Ten of these wheels in each robot, 500 a year, roll inside rubber tracks and keep them in line, on dusty floors. From the wheel's mid-plane, two rows of guide horns 18 mm high reach 22.4 mm out on each side and must pass between its two treads; each tread is a bonded rubber ring of 100 mm bore and 36 mm width, centred 43 mm out, with an inner rib 9.8 wide and 1.9 deep. The wheel turns on two sealed 6202 bearings (15 x 35 x 11) whose inner rings are clamped against an 82.3 mm spacer of 19.05 outside diameter, and at one station the axis of a disc of radius 91 and 16 mm width, in the same mid-plane, comes within 112.4 mm of the wheel's axis. On four of the wheels a washer of 40 mm diameter sits on the axle at the inboard side, and reaches to 53 mm from the mid-plane. A wheel bears 890 N in service and a single blow of 4 kN.

The horns want a gap, and the neighbouring disc wants that gap to be deep. So I turn one piece of 6061-T6 with two solid discs 48 mm apart, which leaves 1.6 mm beside the horns. The waist between them has a radius of 19: 112.4 - 91 - 19 leaves 2.4 mm to the disc. With a 25 mm bore the waist keeps a wall of 6.5 mm. Round the bearings the outer faces are hollowed to 52 mm from the mid-plane, which clears the axle's washer by 1 mm.

Each rim is 38 mm wide, 1 mm more than the tyre on either side, and has a groove 10 wide and 2 deep. The tyre's rib sits in it, so side forces don't rest on the bond alone.

The bearing seats are 34.98 mm, a light press fit. Their shoulders lie 82 mm apart, within 0.1, which is less than the spacer's 82.3. The second bearing must be pressed in by both rings, and only until it meets the spacer, 0.3 mm short of its shoulder; pressed home, it would have its balls loaded by the spacer. Fitted so, the nut clamps only the inner rings and can't load the balls sideways. Each disc and its seat are turned in one chucking, so tread and bearing run true.

The model, in FreeCAD:

```python
"""Twin wheel."""

import FreeCAD as App
import Part
from FreeCAD import Vector

NIP = 0.01
RIM_R = 50
WHEEL_HALF = 62
WHEEL_GAP = 24
WHEEL_SEAT = 41
WHEEL_WAIST = 19
TYRE_RIB = (10, 2)


def turned(profile):
    """Revolves the corners (radius, z) about z."""
    points = [Vector(r, 0, z) for r, z in profile]
    outline = Part.Face(Part.makePolygon(points + points[:1]))
    return outline.revolve(Vector(0, 0, 0), Vector(0, 0, 1), 360)


def tyre_groove():
    """The groove for a tyre's rib: its two sides and its root radius."""
    mid = (WHEEL_GAP + WHEEL_HALF) / 2
    return mid - TYRE_RIB[0] / 2, mid + TYRE_RIB[0] / 2, RIM_R - TYRE_RIB[1]


face, seat, (a, b, root) = WHEEL_HALF, WHEEL_SEAT, tyre_groove()
half = [(WHEEL_WAIST, WHEEL_GAP), (RIM_R, WHEEL_GAP), (RIM_R, a), (root, a), (root, b), (RIM_R, b), (RIM_R, face - 1), (RIM_R - 1, face), (45, face), (40, face - 6),
        (29, face - 6), (27, seat + 11), (18, seat + 11), (17.5 - NIP, seat + 10.5), (17.5 - NIP, seat), (15, seat), (15, seat - 2), (12.5, seat - 2)]

result = turned(half + [(r, -z) for r, z in half[::-1]])
Part.show(result)
```
